An upright shaft in a toy robot passes the steering drive from a gear above a rod to a gear below it. A child slides it through the holes and presses the gears on.

Heights are from the upper rod's top face:
- Bearings: plain 7.6 mm holes in ABS, from 0 to -10 mm and from -30 to -40 mm.
- Gears, by their middles: driven gear at +5 mm; driving gear at -25 mm; two more as collars at -15 and -55 mm.
- Gear bores are a cross, 7.4 mm over arms 2 mm thick, 0.02 mm tight over the middle 3.6 mm.
- Floor at -66 mm.
- Torque up to 0.11 N m between driven and driving gear; about 110 degrees each way at 40 rpm.
- 30,000 a year.

The bores settle the section: a cross 7.4 mm over 2 mm arms, with tips rounded to a circle so that they also run in the 7.6 mm holes with 0.2 mm of play. Acetal slides on ABS without grease, and moulding gives the cross directly. The mould parts through two of the ribs, so the shaft needs no draft along its length.

The outer gears are 60 mm apart. A length of 65 mm, from +8 to -57 mm, passes both middles and stays 9 mm off the floor. The lowest gear is gripped over 3.2 of its 3.6 mm, enough for a collar. A 0.6 mm bevel at each end leads into the bores.

A cross is weak in torsion, so that is the check: 110 N mm x 2 mm / 34 mm⁴ = 6.5 MPa. Over the 30 mm between the working gears it twists by 5 to 6 degrees at full torque, which is acceptable only because that torque comes at the end stops.

The part in build123d (millimetres):

```python
"""Axle 65. Here z = 0 is its upper end, 8 mm above the upper rod's top face."""

from functools import cache
from build123d import *

DRAFT = 1
CROSS_SPAN, CROSS_ARM = 7.4, 2.0  # axle section
LAY_LONG = 65


def turned(*outline):
    """A solid of revolution about z from (radius, z) corners."""
    with BuildPart() as part:
        with BuildSketch(Plane.XZ):
            Polygon(*outline, align=None)
        revolve()
    return part.part


def prism(outline, start, end, draft=DRAFT):
    """The outline drawn along z from start to end, narrowing by the draft."""
    with BuildPart() as part:
        extrude(outline, abs(end - start), taper=draft)
        if end < start:
            mirror(about=Plane.XY, mode=Mode.REPLACE)
    return Pos(0, 0, start) * part.part


def cross(span=CROSS_SPAN, arm=CROSS_ARM):
    """The section of an axle."""
    with BuildSketch() as sketch:
        with PolarLocations(0, 2, angular_range=180):
            Rectangle(span + 1, arm)
        Circle(span / 2, mode=Mode.INTERSECT)
    return sketch.face()


def axle(long):
    """A cross axle from z = 0 downward, with a lead-in at each end."""
    r = CROSS_SPAN / 2
    with BuildPart() as part:
        add(prism(cross(CROSS_SPAN + 1), 0, -long, 0))
        add(turned((0, 0), (r - 0.6, 0), (r, -0.6), (r, 0.6 - long), (r - 0.6, -long), (0, -long)), mode=Mode.INTERSECT)
    return part.part


@cache
def make_axle_65():
    return axle(LAY_LONG)


result = make_axle_65()
```
